Each leg of a light foosball table ends in bare board, which would slide on a smooth floor and soak up spills. This part covers the end of a right-hand leg.

Datum: the leg's outer corner at its lower end.

- The leg is an L of 9 mm board. Seen from outside the table, the wide limb runs 45 mm to the left, growing to 45.4 mm at 10 mm up. The other limb runs inward at the right end, to 30 mm from the outer face.
- The wide limb's inner face has a groove across it, 1 mm deep, from 6 to 9.2 mm up.
- The part goes on by hand, without glue, and must stay on when the table is lifted.
- Load: up to 180 N down.
- It must not mark floors.

Two are needed per table, so 40,000 a year.

Grip and a push-on fit both call for a soft material, so I mould the cap in TPE. Its L-shaped socket is 10 mm deep, with 0.1 mm of clearance per side at the bottom and 0.2 mm at the rim, so it starts easily and ends close. The walls and the floor are about 2 mm thick. On the leg's end of roughly 590 mm², 180 N is only 0.3 MPa.

A barb 8 mm long stands 0.8 mm into the leg's groove. Its upper side slopes, so the leg pushes past it. Its lower side is flat and catches when the table is lifted. A small window through the floor below lets the mould form that flat side without a moving core. The window, about 9 by 2 mm, also leaves the board's end open to a spill from below, which the cap alone does not keep out. So I ask the leg's designer for two coats of varnish over the whole end and in the groove, dry before the cap goes on. They may build up to 0.1 mm on each, which takes 0.2 mm of the 0.3 mm of play under the barb. They must stay off the limbs' sides, where the socket has only 0.1 mm to spare.

A wall across the tips of the two limbs makes the outline five-sided and ties them together. The corner behind it is hollowed 10 mm deep, to keep the walls even.

The model, in FreeCAD:

```python
"""Right foot cap. The origin is at floor level, 2 mm under the leg's outer corner."""

import math

import FreeCAD as App
import Part
from FreeCAD import Vector

PLAY, DRAFT = 0.3, 0.01  # of moulded seats
PANEL = 9
LEG_TOP = 545.5
LEG_TOP_W = 67
LEG_FOOT_W = 45
FLANGE_W = 30
CAP_H, CAP_WALL = 12, 2
CATCH_X = 24
CATCH_Z = 8
CATCH_L = 8


def outline(points, z):
    """Closed wire through the points at height z."""
    corners = [Vector(x, y, z) for x, y in points]
    return Part.makePolygon(corners + corners[:1])


def tapered_block(points, radius, depth, taper):
    """Block with rounded corners that narrows from the cap's top down."""
    core = Part.Face(outline(points, CAP_H)).makeOffset2D(-radius)
    top = core.makeOffset2D(radius)
    bottom = core.makeOffset2D(radius - depth * math.tan(math.radians(taper)))
    bottom.translate(Vector(0, 0, -depth))
    return Part.makeLoft([top.OuterWire, bottom.OuterWire], True, True)


def cap_window():
    """Lets the mould reach the underside of the barb."""
    length, width = CATCH_L + 0.4, 1.6
    flare = 2 * CAP_H * math.tan(math.radians(1))
    x, y, z = CATCH_X, PANEL - 0.6, CATCH_Z + PLAY
    sections = []
    for extra, level in [(0, z), (flare, z - CAP_H)]:
        dx, dy = (length + extra) / 2, (width + extra) / 2
        sections.append(outline(
            [(x - dx, y - dy), (x + dx, y - dy), (x + dx, y + dy), (x - dx, y + dy)],
            level,
        ))
    return Part.makeLoft(sections, True, True)


def seat_outline(length, gap):
    """Corners of the leg's L section, with a gap all round."""
    return [
        (-gap, -gap),
        (length + gap, -gap),
        (length + gap, PANEL + gap),
        (PANEL + gap, PANEL + gap),
        (PANEL + gap, FLANGE_W + gap),
        (-gap, FLANGE_W + gap),
    ]


hand = -1

w, deep = CAP_WALL, CAP_H - CAP_WALL
wide = LEG_FOOT_W + deep * (LEG_TOP_W - LEG_FOOT_W) / (LEG_TOP - w)

rim = [
    (-w, -w), (wide + w, -w), (wide + w, PANEL + w),
    (PANEL + w, FLANGE_W + w), (-w, FLANGE_W + w),
]
cap = tapered_block(rim, 2.5, CAP_H, 0.6)

seat = Part.makeLoft(
    [
        outline(seat_outline(LEG_FOOT_W, PLAY / 3), w),
        outline(seat_outline(wide, PLAY / 3 + deep * DRAFT), CAP_H),
    ],
    True,
    True,
)
cap = cap.cut(seat)

barb_profile = [
    Vector(CATCH_X - CATCH_L / 2, PANEL + y, CATCH_Z + PLAY + z)
    for y, z in [(-0.8, 0), (0.5, 0), (0.5, 3.2), (-0.8, 0.6), (-0.8, 0)]
]
barb = Part.Face(Part.makePolygon(barb_profile)).extrude(Vector(CATCH_L, 0, 0))
cap = cap.fuse(barb).cut(cap_window())

pocket = [
    (PANEL + w, PANEL + w), (wide - 1.5, PANEL + w),
    (PANEL + w, FLANGE_W - 0.5),
]
cap = cap.cut(tapered_block(pocket, 0.8, deep, 0.6)).removeSplitter()

result = cap if hand > 0 else cap.mirror(Vector(0, 0, 0), Vector(1, 0, 0))
Part.show(result)
```
